- Selector on the roof of a pool robot: five settings 22.5° apart, turned with wet fingers. The user must see which is set.
- Datum: the roof's seat on the knob's axis; heights in mm.
- It turns in a well 48.6 across. The roof around it is about 9 above the seat, and has a tick for each setting ahead of the knob.
- Bush: bore 8.4 at height 1.5, narrowing to 8.2 at −10, open below.
- Behind the axis at radius 14, a sprung 4 mm ball rests with its top at height 4 and must hold each setting.
- End stop on the roof, to the left of the axis (+x, where ahead is −y): radius 16.3 to 19.6, 30° wide, 6 high. Travel is ±45°.
- A disc magnet, 6 x 3, rides ahead of the axis at radius 16, its lower face at 0.8, over switches under the roof.
- It can't come off when pulled. Sun, chlorine and grit.

Wet fingers need height and edges. The knob is 47 mm across, its top is 27 mm above the seat, and twelve flutes are cut into its rim. A sunk mark on top points to the setting.

It is a hollow ASA moulding, since it sits in the sun. The top is 2.5 mm thick and the rim clears the seat by 0.8 mm, so grit can wash out.

The stem follows the bush's taper with 0.3 mm of play on the diameter. It ends 0.3 mm below the bush, so a wide washer and a 4.2 mm screw driven up the stem keep the knob on without clamping it.

Inside, a ring at radius 14 has five V-notches with 35° flanks, which centre the ball and let it ride out under a firm turn. Two ribs from the stem meet the roof's stop at ±45°. A boss at radius 16 holds the magnet in a 6.15 mm pocket, where it is glued.

CAD program (FreeCAD, mm):

```python
"""Knob."""

import math
import FreeCAD as App
import Part
from FreeCAD import Vector

SIDES = (1, -1)  # left, right
UP = Vector(0, 0, 1)
DOWN = Vector(0, 0, -1)
FINE_DRAFT = 0.6
COVER_WALL = 2.5
RIB = 1.8
PILOT = {2.9: 2.3, 3.5: 2.8, 4.2: 3.3}  # by tapping screw
KNOB_R = 23.5
KNOB_H = 27
KNOB_GAP = 0.8
KNOB_FLUTES = 12
STEM_D, STEM_L, MAGNET_R, DETENT_R, DETENT_STEP, DETENTS, STOP_R, STOP_ARC = 8, 10, 16, 14, 22.5, 5, (16.3, 19.6), 30
KNOB_SWING = DETENT_STEP * (DETENTS - 1) / 2
BALL_D = 4
BALL_Z = 2


def slope(degrees):
    return math.tan(math.radians(degrees))


def polar(radius, degrees):
    return Vector(radius * math.cos(math.radians(degrees)), radius * math.sin(math.radians(degrees)), 0)


def outline(corners):
    """A face through corners (r, z) or (r, z, radius)."""
    points = [Vector(p[0], 0, p[1]) for p in corners]
    runs = []
    for k, p in enumerate(corners):
        here = points[k]
        radius = p[2] if len(p) > 2 else 0
        if not radius:
            runs.append((here,))
            continue
        a = (points[k - 1] - here).normalize()
        b = (points[(k + 1) % len(points)] - here).normalize()
        half = a.getAngle(b) / 2
        reach = radius / math.tan(half)
        middle = here + (a + b).normalize() * (radius / math.sin(half) - radius)
        runs.append((here + a * reach, middle, here + b * reach))
    edges = []
    for run, following in zip(runs, runs[1:] + runs[:1]):
        if len(run) > 1:
            edges.append(Part.Arc(*run).toShape())
        edges.append(Part.LineSegment(run[-1], following[0]).toShape())
    return Part.Face(Part.Wire(edges))


def post(at, diameter, length, way=UP, draft=FINE_DRAFT):
    """A round boss or core pin of that diameter at its start, narrowing along its way."""
    return Part.makeCone(diameter / 2, diameter / 2 - length * slope(draft), length, Vector(*at), way)


def pilot(at, screw, length, way=UP):
    """The cored hole of a tapping screw."""
    return post(at, PILOT[screw] + 0.1, length, way)


def rib(start, end, z, height, thickness=RIB):
    """A rib between two points of the plan, thickest at z."""
    along = (end - start).normalize()
    across = Vector(-along.y, along.x, 0)
    sections = []
    for rise, step in ((0, 0), (height, abs(height) * slope(FINE_DRAFT))):
        a = start + along * step + Vector(0, 0, z + rise)
        b = end - along * step + Vector(0, 0, z + rise)
        side = across * (thickness / 2 - step)
        sections.append(Part.makePolygon([a - side, b - side, b + side, a + side, a - side]))
    return Part.makeLoft(sections, True, True)


def turned(profile):
    """An (r, z) outline turned about the upright through the origin."""
    return outline(profile).revolve(Vector(0, 0, 0), UP, 360)


def around(shape, angles):
    """Copies of a shape turned about the knob's axis."""
    return [shape.rotated(Vector(0, 0, 0), UP, angle) for angle in angles]


top, gap = KNOB_H - COVER_WALL, KNOB_GAP
stop = KNOB_SWING + STOP_ARC / 2 + math.degrees(math.asin((RIB / 2 - 0.22) / STOP_R[0]))

knob = turned([(0, gap), (KNOB_R, gap), (KNOB_R - 1.2, KNOB_H, 2.5), (0, KNOB_H)])
knob = knob.cut(post((0, 0, gap), 2 * (KNOB_R - 3), top - gap, draft=2.5))
flute = turned([(0, 9), (2.2, 12, 2), (3.2, KNOB_H + 1), (0, KNOB_H + 1)]).translated(Vector(KNOB_R + 1, 0, 0))
knob = knob.cut(around(flute, [15 + k * 360 / KNOB_FLUTES for k in range(KNOB_FLUTES)]))

# index mark
mark = Part.makeBox(3, 8, 1, Vector(-1.5, 7.5 - KNOB_R - 4, KNOB_H - 0.5))
mark = mark.makeFillet(1, [e for e in mark.Edges if e.BoundBox.ZLength > 0.9])
knob = knob.cut(mark)

# Stem, stop ribs, detent ring and magnet boss
knob = knob.fuse([
    post((0, 0, 1.5), STEM_D + 2, top - 1, draft=-FINE_DRAFT),
    post((0, 0, 1.5), STEM_D + 0.15, STEM_L + 1.8, DOWN),
]).removeSplitter()
knob = knob.fuse([rib(polar(4, s * stop), polar(KNOB_R - 2.6, s * stop), top + 0.5, 3 - top - 0.5) for s in SIDES]).removeSplitter()
ring = turned([(DETENT_R - 1, 3), (DETENT_R + 1, 3), (DETENT_R + 1.25, top + 0.5), (DETENT_R - 1.25, top + 0.5)])
knob = knob.fuse(ring).removeSplitter()

peak = BALL_Z + BALL_D / 2 / math.cos(math.radians(35))
x = DETENT_R - 2.5
notch = Part.Face(Part.makePolygon([
    Vector(x, -3 / slope(35), peak - 3),
    Vector(x, 3 / slope(35), peak - 3),
    Vector(x, 0, peak),
    Vector(x, -3 / slope(35), peak - 3),
])).extrude(Vector(5, 0, 0))
knob = knob.cut(around(notch, [90 - KNOB_SWING + k * DETENT_STEP for k in range(DETENTS)]))

knob = knob.fuse(post((0, -MAGNET_R, gap), 9.4, top, draft=-FINE_DRAFT)).removeSplitter()
knob = knob.cut([
    Part.makeCylinder(6.15 / 2, 3, Vector(0, -MAGNET_R, gap)),
    post((0, -MAGNET_R, gap), 5, top - gap),
])
knob = knob.cut(pilot((0, 0, -STEM_L - 0.3), 4.2, top + STEM_L))

result = knob.removeSplitter()
Part.show(result)
```
